The formed ABS nose cover of a driverless truck is screwed on near its top only, and its lower edge needs holding against a pull of 200 N at each of two places. That makes 600 pieces a year. The lower edge stands on top of an 8 mm steel skirt. Measured from the cover's inner face, the skirt's back lies about 3 mm further in. To fit the cover, a person holds it 15 mm high, pushes it back against the truck and lowers it, without seeing the lower edge. No screws may show at the front.

Since the cover comes down the last 15 mm, a tongue that drops behind the skirt will hold it with no fastener. It reaches 14 mm below the cover's edge, so it passes over the skirt with 1 mm to spare. The tongue starts 9 mm in from the cover's face, about 6 behind the skirt, and its tip slopes back to 14 to find its way in blind. The price is that the edge can move those 6 mm before it is caught.

The hook is milled from 12 mm ABS sheet, the same plastic as the cover, so that it can be cemented on from inside. A laser would melt and char ABS this thick, and the fumes contain hydrogen cyanide. The program draws the corner above the tongue sharp; a 3 mm cutter leaves a radius of 1.5 there, which does no harm. Its flat back is 59 mm long. A pull of 200 N gives 0.3 MPa straight and about 1 MPa from its lever, 1.3 in all on the joint. The body is 24 deep at the bottom and thins to 8 at the top, where little load is left.

The model, in build123d:

```python
"""Cover hook. Cemented inside the cover's lower edge; it drops in behind the skirt.
It is drawn lying down: x points up from the skirt's top, and z points out from the cover's inner face."""

from build123d import *

X, Y, Z = Vector(1, 0, 0), Vector(0, 1, 0), Vector(0, 0, 1)
ADD = Mode.ADD


def about(size, middle=0):
    return middle - size / 2, middle + size / 2


HERE = Location((0, 0, 0))


def outline(corners):
    """A closed sketch through corners (u, v), or (u, v, radius) where they are rounded."""
    with BuildSketch() as sketch:
        with BuildLine():
            Polyline([c[:2] for c in corners], close=True)
        make_face()
        for u, v, *radius in corners:
            if radius and radius[0]:
                fillet(sketch.vertices().sort_by_distance((u, v, 0))[0], radius[0])
    face = sketch.face()
    return face if face.normal_at().Z > 0 else -face


def prism(axis, shape, span, mode=ADD, at=HERE):
    """Extrudes a sketch or corners along "X" (drawn in y, z), "Y" (x, z) or "Z" (x, y) over span."""
    plane, way = {"X": (Plane.YZ, X), "Y": (Plane.XZ, Y), "Z": (Plane.XY, Z)}[axis]
    face = outline(shape) if isinstance(shape, list) else shape
    solid = extrude(Pos(way * min(span)) * (plane * face), abs(span[1] - span[0]), dir=way, mode=Mode.PRIVATE)
    add(solid.moved(at), mode=mode)


with BuildPart() as hook:
    prism("Y", [(1, 0), (60, 0), (60, -8), (20, -24), (-14, -24), (-14, -14), (-6, -9), (1, -9)], about(12))

result = hook.part
```
